- Guides a cable chain along a robot's floor track. Five in a row make the run; 1,000 a year.
- Chain: 230 mm wide, 76 mm high. The lower run lies in the first trough of the five. In each of the other four, a shelf of 2 mm sheet carries the upper run, whose top is then at twice the chain's height. The shelf is 76 mm high and 260 mm wide over its lips, stands over the supply lines, and is held by the trough's own M6 screws. With its cables the chain weighs 7.4 kg/m.
- Stands on: foot plates 200 mm wide at 930 mm pitch, tapped M6 at 45 mm to each side of their middle, 248 mm apart across the chain.
- In one of the five, the chain's end bracket is screwed down with two M8, 140 mm apart, 70 mm from a foot's middle. They reach the foot through the trough.
- Dusty, sometimes wet hall. Hands reach in when cables are changed.

A U-shaped channel folded from 2 mm galvanised sheet needs no paint and only two bends. Between feet it carries at most the whole chain, which is 4.5 m long and weighs 33 kg with its cables, and in four of the five also a 6 kg shelf and the supply lines, so the thin sheet is ample.

It is 270 mm wide outside, which leaves the chain 18 mm to the wall on each side. Beside the heads of the M6 screws, the lower run has only 4 mm. The 150 mm walls cover the lower run and nearly all of the upper one, so neither can wander out.

At 926 mm long, each trough ends 2 mm short of a foot's middle. Neighbours share a foot with a 4 mm gap, which leaves room for errors in setting the feet. Round holes at both ends wouldn't: they would let two feet stand only 0.6 mm off their pitch, while welded feet can easily be 2 mm off. So the M6 screws at the end away from the 9 mm holes pass through two slots, 6.6 mm wide and 12 mm long, along the trough. They take up 3 mm either way. The shelf is held by the same screws, and with round holes it would bind the feet to 0.6 mm again. Its designer is asked for two slots of the same size, above the trough's.

Two round 6.6 mm holes at the other end fix the trough to one foot, the same one that takes the chain's end. Every trough also has the two 9 mm holes for the chain's end, although only one uses them: a single part is simpler to cut and stock than two. The cut edges are broken by 0.25 mm for the fitter's hands.

The model, in build123d:

```python
"""Chain trough."""

import math
from typing import NamedTuple
from build123d import *

WAYS = {"+X": (1, 0, 0), "-X": (-1, 0, 0), "+Y": (0, 1, 0), "-Y": (0, -1, 0), "+Z": (0, 0, 1), "-Z": (0, 0, -1)}
CLEARANCE = {3: 3.4, 4: 4.5, 5: 5.5, 6: 6.6, 8: 9, 10: 11, 12: 13.5, 16: 17.5, 20: 22}
COUNTERBORE = {6: 11, 8: 15, 10: 18, 12: 20, 16: 26, 20: 36}
SHEET_BREAK, EDGE_BREAK = 0.25, 0.5  # on cut edges that a hand meets: of sheet and sections, and of plates and flanges


class Holes(NamedTuple):
    """Like holes that enter at spots, on a face that looks along way. A mouth that a hand meets has its edge broken."""

    way: str
    spots: list
    d: float
    depth: float
    thread: float = 0
    pitch: float = 0
    sink: tuple = ()
    reamed: bool = False
    broken: bool = False

    @property
    def drill(self):
        return round(self.d - self.pitch + 0.001, 1)


def facing(way, at=(0, 0, 0)):
    return Plane(origin=at, x_dir=(0, 1, 0) if WAYS[way][0] else (1, 0, 0), z_dir=WAYS[way])


def polar(radius, degrees):
    return radius * math.cos(math.radians(degrees)), radius * math.sin(math.radians(degrees))


def clear(way, spots, size, depth, sunk=0):
    return Holes(way, spots, CLEARANCE[size], depth + 1, sink=(COUNTERBORE[size], sunk) if sunk else ())


BUFFER_ANGLE = 30
TRACK_Y = -1600
FOOT_COUNT = 6
FOOT_PITCH = 930
FOOT_YS = [TRACK_Y + FOOT_PITCH * (k - (FOOT_COUNT - 1) / 2) for k in range(FOOT_COUNT)]
TROUGH, TROUGH_SHEET = (270, FOOT_PITCH - 4, 150), 2
TROUGH_YS = [(a + b) / 2 for a, b in zip(FOOT_YS, FOOT_YS[1:])]
RUNOUT_PITCH = 750
RUNOUT = RUNOUT_PITCH - 4
TROUGH_SCREWS, RUNOUT_SCREWS = ([(x, s * (length / 2 - 43), TROUGH_SHEET) for x in (-124, 124) for s in (-1, 1)] for length in (TROUGH[1], RUNOUT))
CHAIN_SCREWS = [(x, 70) for x in (-70, 70)]
CHAIN_FIXED_Y = FOOT_YS[1]
LEVER_SWING = 25
WAYS |= {f"{name} block": (*polar(1, side * (LEVER_SWING - 90)), 0) for name, side in (("right", -1), ("left", 1))}
WAYS |= {f"{name} saddle": (side * along, 0, up) for name, side in (("rear", -1), ("front", 1)) for along, up in [polar(1, BUFFER_ANGLE)]}
WEDGE_ANGLE = 50
WAYS |= {f"{name} wedge": (-across, 0, side * along) for name, side in (("upper", 1), ("lower", -1)) for along, across in [polar(1, WEDGE_ANGLE)]}
CUT = Mode.SUBTRACT


def outline_of(plane, points, corner=0):
    turn = sum(a[0] * b[1] - b[0] * a[1] for a, b in zip(points, [*points[1:], points[0]]))
    with BuildSketch(plane) as outline:
        Polygon(*(points if turn > 0 else points[::-1]), align=None)
        if corner:
            fillet(outline.vertices(), corner)
    return outline.sketch


def spun(plane, points, corner=0, mode=Mode.ADD):
    """Revolves (radius, height) points about the plane's normal."""
    half = Plane(plane.origin, x_dir=plane.x_dir, z_dir=-plane.y_dir)
    revolve(outline_of(half, points, corner), Axis(plane.origin, plane.z_dir), mode=mode)


def drill(*sets):
    for h in sets:
        core, tip = h.drill / 2, -h.depth - 0.3 * h.drill
        points = [(0, 1), (0, tip), (core, -h.depth)]
        if h.thread:
            points += [(core, -h.thread), (h.d / 2, -h.thread)]
        if h.sink:
            points += [(h.d / 2, -h.sink[1]), (h.sink[0] / 2, -h.sink[1])]
        if h.broken:
            points += [(points[-1][0], -EDGE_BREAK), (points[-1][0] + 2 * EDGE_BREAK, EDGE_BREAK)]
        with BuildPart(mode=Mode.PRIVATE) as tool:
            spun(Plane.XY, [*points, (points[-1][0], 1)])
        add([tool.part.moved(Location(facing(h.way, spot))) for spot in h.spots], mode=CUT)


def bent_strip(plane, corners, thickness, radii, z0, z1):
    """Sheet that follows corners along its middle, with an inside radius at each bend."""
    with BuildSketch(plane.offset(z0)) as strip:
        with BuildLine() as middle:
            Polyline(*corners)
            for corner, radius in zip(corners[1:], radii):
                fillet(middle.vertices().sort_by_distance(Vector(corner))[0], radius + thickness / 2)
        trace(middle.line, line_width=thickness)
    extrude(strip.sketch, amount=z1 - z0, dir=plane.z_dir)


def break_strip_edges(strip, thickness):
    """The cut edges of a bent strip that runs along Y: both ends, and the narrow faces between them."""
    faces = strip.faces().filter_by(GeomType.PLANE)
    cut = [face for face in faces if abs(face.normal_at().Y) > 0.5 or math.isclose(min(edge.length for edge in face.outer_wire().edges()), thickness)]
    chamfer(list({edge: None for face in cut for edge in face.edges()}), SHEET_BREAK)


SIDE = facing("-Y")  # sketches in X and Z; its normal points to -Y
TROUGH_STRIP = ([(s * (TROUGH[0] - TROUGH_SHEET) / 2, z) for s, z in ((-1, TROUGH[2]), (-1, TROUGH_SHEET / 2), (1, TROUGH_SHEET / 2), (1, TROUGH[2]))], TROUGH_SHEET, [TROUGH_SHEET] * 2)
TROUGH_CHAIN_HOLES = [(x, CHAIN_FIXED_Y + y - TROUGH_YS[1], TROUGH_SHEET) for x, y in CHAIN_SCREWS]
# Welded feet can stand 2 off their pitch. Slots at the end away from the chain's screws take up 3 either way
TROUGH_SLOT = 12
ROUND_SPOTS, SLOT_SPOTS = ([spot for spot in TROUGH_SCREWS if spot[1] * end > 0] for end in (-1, 1))

with BuildPart() as trough:
    bent_strip(SIDE, *TROUGH_STRIP, -TROUGH[1] / 2, TROUGH[1] / 2)
    break_strip_edges(trough, TROUGH_SHEET)
    drill(clear("+Z", ROUND_SPOTS, 6, TROUGH_SHEET), clear("+Z", TROUGH_CHAIN_HOLES, 8, TROUGH_SHEET))
    with BuildSketch(Plane.XY.offset(-1)) as slots:
        with Locations(*[(x, y) for x, y, _ in SLOT_SPOTS]):
            SlotOverall(TROUGH_SLOT, CLEARANCE[6], rotation=90)
    extrude(slots.sketch, amount=TROUGH_SHEET + 2, dir=(0, 0, 1), mode=CUT)

result = trough.part
```
